Each side of a robot's forked wrist has a round opening with a belt pulley behind it, which this part closes against coolant spray and dust; fitters remove it to reach the belt and an oil port. From the fork's outer face, the bore is 102 mm wide with a 1.4 mm deep lead-in, the boss round it is 122 mm across, and M4 threads lie on a 111 mm circle at 30°, 66°, 150°, 210°, 246° and 330°. A turning screw head on the axis comes within 5.5 mm of the face. Both sides use the same part, so 240 are needed a year.

Everything but the holes is round, so I turn it from 6061 and anodise it against the coolant.

A flat gasket would depend on six unevenly spaced screws. An O-ring in a spigot seals whatever they do. The spigot is 101.9 mm across and 7 mm long. Its groove starts 2.5 mm below the face, past the bore's lead-in, and is 98.9 mm across at the bottom. The 2 mm cord has 1.55 mm of room and is squeezed by 22%.

A solid spigot of 7 mm would strike the screw head at 5.5 mm. I hollow it to 92 mm diameter, up to 0.5 mm below the face. That leaves 5 mm of air and a 4 mm thick disc.

The flange is 120 mm across and 3.5 mm thick, within the boss. The O-ring grips when the cover is to come off, so four M3 threads take jacking screws.

CAD program (CadQuery, mm):

```python
"""Wrist cover."""

import math
import cadquery as cq

LEAD = 0.6  # lead-in chamfer of seats and spigots
CLEAR = {4: 4.5, 5: 5.5, 6: 6.6, 8: 9, 10: 11, 12: 13.5}


def polar(r, angle):
    return r * math.cos(math.radians(angle)), r * math.sin(math.radians(angle))


FORK_OPENING = 102
COVER_ANGLES, COVER_SCREW_R = (30, 66, 150, 210, 246, 330), 55.5
COVER_D, COVER_T, COVER_SPIGOT, COVER_SPIGOT_L = 120, 3.5, FORK_OPENING - 0.1, 7
COVER_PROFILE = [(COVER_SPIGOT - 2 * LEAD, -COVER_SPIGOT_L), (COVER_SPIGOT, LEAD - COVER_SPIGOT_L), (COVER_SPIGOT, 0), (COVER_D, 0), (COVER_D, COVER_T - 0.5), (COVER_D - 1, COVER_T)]
COVER_GROOVE = (FORK_OPENING - 3.1, -5.15, -2.5)  # for an O-ring of 2 mm cord
COVER_HOLES = [polar(COVER_SCREW_R, angle) for angle in COVER_ANGLES]
COVER_JACKS = [polar(56, angle) for angle in (3, 120, 180, 284)]  # for jacking screws

d, low, high = COVER_GROOVE
groove = cq.Workplane("XY", origin=(0, 0, low)).circle(COVER_D / 2).circle(d / 2).extrude(high - low)

cover = (
    cq.Workplane("XZ")
    .polyline([(0, -COVER_SPIGOT_L), *[(d / 2, h) for d, h in COVER_PROFILE], (0, COVER_T)])
    .close()
    .revolve(360, (0, 0), (0, 1))
    .cut(groove)
    .faces("<Z")
    .workplane(origin=(0, 0, -COVER_SPIGOT_L))
    .hole(92, COVER_SPIGOT_L - 0.5)
    .faces(">Z")
    .workplane(origin=(0, 0, COVER_T))
    .pushPoints(COVER_HOLES)
    .hole(CLEAR[4])
    .faces(">Z")
    .workplane(origin=(0, 0, COVER_T))
    .pushPoints(COVER_JACKS)
    .hole(3)
)

result = cover
```
